At each knot, a rocking lever lowers this jaw to clamp the upper of two threads. The lever is 3 mm thick, with two M3 holes 8 mm apart. The datum is the front hole, on the lever's left face; the lever ends 4 mm ahead of it.

The jaw carries:
- a sprung leaf, 10.5 mm wide, from 3 left to 7.5 right, on a front face 32 ahead. Its screw is 2 right and 13.5 down, and its top edge folds back over the jaw 5 down. It grips with 2 N.
- a yarn depressor of 1 mm sheet, on a face 4 left, with its screw 12 ahead and 11 up.

The lever's pivot is 68 behind. From here the jaw closes 1.7 degrees and opens 1.1.

Keep clear of a scissor blade 8 right, its holder (6 right, from 6.2 ahead rearward, 5 down to 5 up), and a fixed rest 17 down, 2 to 10 ahead.

600 knots a minute, lint; 300 a year.

The jaw links a thin lever to a wide clamping leaf, with a scissor blade close by. I mill it from C45 in one piece, so that leaf and depressor keep their places to each other.

Ahead of the lever the body is 10.5 mm wide, to back the whole leaf, and stays 0.5 mm off the blade. The full width stops 6 to 7 mm ahead of the datum hole, clear of lever end and blade holder. From there a 3 mm tail runs back along the lever's left face to the two screws.

The underside is 11 mm below the datum, 6 mm over the fixed rest. Closing takes 76.5 x tan 1.7 = 2.3 mm of that.

A lug at the front, 4 mm thick, takes the leaf's M3 screw, and its 1.5 mm corners let the leaf's bends lie close. A riser carries the depressor's boss. The riser's top has no oil hole, as there is no bearing under it. The window behind the lug saves about 3 g at the far end of a lever that moves ten times a second.

The part in CadQuery (millimetres):

```python
"""Upper clamp jaw, in the machine's coordinates: x to the right, y to the rear, z up.

The brief's datum, the front hole on the lever's left face, lies at (5, 22, 110).
"""

import cadquery as cq

UPPER_AT = (90, 112)
TOOL_HOLES = [(-68, -2), (-60, -2)]  # on the upper jaw levers, from their pin
PAD_SCREWS = [(7, -10, 96.5), (8, -18, 53)]
DEPRESSOR_SCREW = (10, 121)
JAW_X = 12.5
JAW_TAIL_X = (2, 5)
UPPER_JAW_WINDOW, UPPER_JAW_Z = (4, 10.5, -6, 4), (91, 105)
JAW_CORNER = 1.5


def across(x):
    """A workplane at x, its figures in (y, z)."""
    return cq.Workplane("YZ", origin=(x, 0, 0))


def rounded(body, radius, *places):
    """Rounds the edges along X nearest to places (y, z)."""
    edges = [
        body.edges("|X").edges(cq.selectors.NearestToPointSelector((0, y, z))).val()
        for y, z in places
    ]
    return body.newObject(edges).fillet(radius)


UPPER_TOOL = [(UPPER_AT[0] + du, UPPER_AT[1] + dv) for du, dv in TOOL_HOLES]


def make_upper_clamp_jaw():
    (x, front, z), (low, high) = PAD_SCREWS[0], UPPER_JAW_Z
    tail_start, tail_end = JAW_TAIL_X
    tail_width = tail_end - tail_start

    body = (
        across(tail_start)
        .polyline([(front, low), (-6, low), (-6, 99), (15, 99), (15, 121), (7, 121), (6, high), (front, high)])
        .close()
        .extrude(JAW_X - tail_start)
    )
    body = rounded(body, JAW_CORNER, (front, low), (front, high))
    body = rounded(body, 2, (-6, 99))
    body = rounded(body, 3, (15, 99), (6, high))

    # the screw's round end, blended into both sides of the arm
    body = body.union(across(tail_start).moveTo(*DEPRESSOR_SCREW).circle(6).extrude(JAW_X - tail_start))
    body = rounded(body, 2, (15, 117.7), (6.7, 116))

    tail = (
        across(tail_start).center(22, 110).rect(24, 8).extrude(tail_width)
        .edges("|X").fillet(3)
        .union(across(tail_start).center(11.5, 110).rect(7, 14).extrude(tail_width))
    )
    tail = rounded(tail, 1.5, (15, 106), (15, 114))

    boss = across(1).moveTo(*DEPRESSOR_SCREW).circle(6).extrude(tail_start - 1)

    x0, x1, y0, y1 = UPPER_JAW_WINDOW
    window = (
        cq.Workplane("XY", origin=((x0 + x1) / 2, (y0 + y1) / 2, 96))
        .rect(x1 - x0, y1 - y0)
        .extrude(10)
        .edges("|Z").fillet(2)
    )
    tool_holes = across(0).pushPoints(UPPER_TOOL).circle(3.2 / 2).extrude(20)
    depressor_hole = across(1).moveTo(*DEPRESSOR_SCREW).circle(3 / 2).extrude(7)
    pad_hole = cq.Workplane("XZ", origin=(0, front, 0)).moveTo(x, z).circle(3 / 2).extrude(front + 6)

    return (
        body.union(tail)
        .union(boss)
        .cut(window)
        .cut(tool_holes)
        .cut(depressor_hole)
        .cut(pad_hole)
    )


result = make_upper_clamp_jaw()
```
